A drone stands on two skids; please design the tube for them, 200 a year.

All positions are from the skid's middle. A slit aluminium tee, 23 mm long with a 16 mm bore, holds it there under the leg. A 3.8 mm peg stands down out of the leg through the tee and reaches to 5 mm above the skid's axis. It must keep the skid from sliding and rolling, because the tee may grip lightly. A rubber cap with a 15.6 mm bore, 26 mm deep, pushes onto each end and touches the ground about 10 mm in from the tube's end. The drone needs a stance at least 380 mm long.

A level landing at 2 g puts 147 N on each skid, shared by its ends, on wet grass or gravel. Carbon fibre isn't in stock.

A 430 mm tube touches the ground about 204 mm from its middle at either end, so the stance is some 408 mm long.

Half of 147 N acts 192 mm from the tee's edge, which gives 14 N m. A tube 16 mm outside and 12 mm inside has a section modulus of 275 mm³, so the stress there is 51 MPa. Phenolic laminate takes roughly 100 MPa, doesn't corrode in wet grass and is sawn from stock.

The only other feature is a 4 mm hole in the upper wall at the middle, for the peg. It goes through one wall only, since the peg ends just inside the bore and the lower wall is in tension. Even if the tee gave no support, the stress at the hole would be about 75 MPa.

A landing on one end alone doubles these figures and could break the tube. It is then a cheap part to replace.

The part in CadQuery (millimetres):

```python
"""Skid tube."""

import cadquery as cq

SKID_D, SKID_BORE, SKID_L = 16, 12, 430
PEG_HOLE = 4

result = (
    cq.Workplane("YZ")
    .circle(SKID_D / 2)
    .circle(SKID_BORE / 2)
    .extrude(SKID_L)
)

# the peg hole goes through the upper wall only
peg_hole = (
    cq.Workplane("XY")
    .center(SKID_L / 2, 0)
    .circle(PEG_HOLE / 2)
    .extrude(SKID_D)
)

result = result.cut(peg_hole)
```
